- Job: fix the lower end of a door grip to the outside of a front door and hide the hole there.
- Datum: the axis of a 9.5 mm through hole, at the door's outer face.
- A 7 mm post in that hole pulls the part to the door. Its shoulder lies at the door's face and its M5 stud is 7 mm long.
- The grip's foot is centred 24.8 mm above the hole. It is 14.6 mm wide and 22 mm tall, and will be trimmed to fit this part's front.
- From the foot an 8 mm spigot, widening 2° per side outward, points at the door and ends 6.5 mm in front of it. It is tapped M4; an M4 x 8 pan-head screw holds it from behind.
- Load: 131 N outward at the spigot.
- Rain and sun; satin nickel look to match the grip.
- 50,000 a year.

Rain, a show face and a blind thread behind it point to a zinc die casting with satin nickel plating. The egg outline is 47.6 x 60 mm, reaching 39.8 mm above the hole and 20.2 mm below. The front is part of a sphere of 160 mm radius, 12.5 mm deep at its crown, with walls of 2 mm.

The pull acts above the post, so the plate tips on its lower rim: 131 x 45 / 20.2 = 292 N in the post. Its M5 thread is 8.5 mm deep in a 10 mm boss. That boss can hardly rest on the wood round a 9.5 mm hole, so a 24 mm cross rib carries the clamping force to the door on both sides.

The spigot enters an 8.3 mm socket with a 2 mm floor for the screw's head. The floor stays 0.3 mm clear of the spigot, so the screw pulls the foot tight on the domed front.

The model, in FreeCAD:

```python
"""Lower rosette.

The origin lies at the door's outer face, 214.3 mm above the axis of the post's hole; y points into the door and z up.
"""

import FreeCAD as App
import Part
from FreeCAD import Vector
from math import pi, radians, tan

POST_DROP = 214.3
WALL, DRAFT = 2, 2  # die castings
LOWER_MID, LOWER_Z, LOWER_FACE, LOWER_DOME = -200, -204, -12.5, 160
LOWER_ROWS = [(0, 23.8, -174.5, -234.5), (-14, 23.1, -175.7, -233.3)]
LOWER_ROOM = [(0, 21.8, -176.5, -232.5), (-14, 21.1, -177.7, -231.3)]
FOOT_Z = -189.5
SPIGOT_D = 8
SPIGOT_Y = -6.5
LOWER_THREAD = 8.5
BOSS_D = 9
CORE_DRILL = {3: 2.5, 4: 3.3, 5: 4.2}
FRONT = Vector(0, -1, 0)  # toward the viewer


def peg(d, y0, y1, z):
    """Boss or cored hole from y0, widening by the draft to y1."""
    height = y0 - y1
    return Part.makeCone(
        d / 2,
        d / 2 + height * tan(radians(DRAFT)),
        height,
        Vector(0, y0, z),
        FRONT,
    )


def tapped(d, depth, z):
    """A blind metric thread from y = 0 inward, drilled 1.6 pitches deeper."""
    core = CORE_DRILL[d]
    drilled = depth + 1.6 * (d - core)
    thread = Part.makeCylinder(d / 2, depth, Vector(0, 0, z), FRONT)
    drill = Part.makeCylinder(core / 2, drilled - depth, Vector(0, -depth, z), FRONT)
    tip = Part.makeCone(core / 2, 0, core / 2 * tan(radians(31)), Vector(0, -drilled, z), FRONT)
    return thread.multiFuse([drill, tip])


def egg(mid, rows):
    """Body through egg outlines, each of two half ellipses."""
    outlines = []
    for y, half, top, bottom in rows:
        center = Vector(0, y, mid)
        upper = Part.Ellipse(Vector(0, y, top), Vector(half, y, mid), center)
        lower = Part.Ellipse(Vector(0, y, bottom), Vector(-half, y, mid), center)
        outlines.append(Part.Wire([
            upper.toShape(-pi / 2, pi / 2),
            lower.toShape(-pi / 2, pi / 2),
        ]))
    return Part.makeLoft(outlines, True, True)


def dome(inset=0):
    """The ball that crowns the lower rosette."""
    return Part.makeSphere(LOWER_DOME - inset, Vector(0, LOWER_FACE + LOWER_DOME, LOWER_Z))


def rectangle(width, height, y, z):
    """Upright rectangle at y, centred on x = 0 and z."""
    x, h = width / 2, height / 2
    return Part.makePolygon([
        Vector(-x, y, z - h),
        Vector(x, y, z - h),
        Vector(x, y, z + h),
        Vector(-x, y, z + h),
        Vector(-x, y, z - h),
    ])


plate = egg(LOWER_MID, LOWER_ROWS).common(dome())
rim = [e for f in plate.Faces if isinstance(f.Surface, Part.Sphere) for e in f.Edges]
plate = plate.makeFillet(1, rim)
plate = plate.cut(egg(LOWER_MID, LOWER_ROOM).common(dome(WALL)))
plate = plate.fuse(peg(BOSS_D + 1, 0, LOWER_FACE + 1.5, -POST_DROP))

# rib that carries the post's pull to the door
rib_height = -LOWER_FACE - 1.5
rib_spread = 2 * rib_height * tan(radians(DRAFT))
rib = Part.makeLoft([
    rectangle(24, 2, 0, -POST_DROP),
    rectangle(24 + rib_spread, 2 + rib_spread, -rib_height, -POST_DROP),
], True)
plate = plate.fuse(rib)

plate = plate.fuse(peg(SPIGOT_D + 4, SPIGOT_Y + 0.3 + WALL, LOWER_FACE + 2.1, FOOT_Z))  # socket for the grip's foot
plate = plate.cut(peg(SPIGOT_D + 0.3, SPIGOT_Y + 0.3, LOWER_FACE, FOOT_Z))
plate = plate.cut(Part.makeCylinder(4.5 / 2, -SPIGOT_Y, Vector(0, 0, FOOT_Z), FRONT))
plate = plate.cut(tapped(5, LOWER_THREAD, -POST_DROP))

result = plate.removeSplitter()
Part.show(result)
```
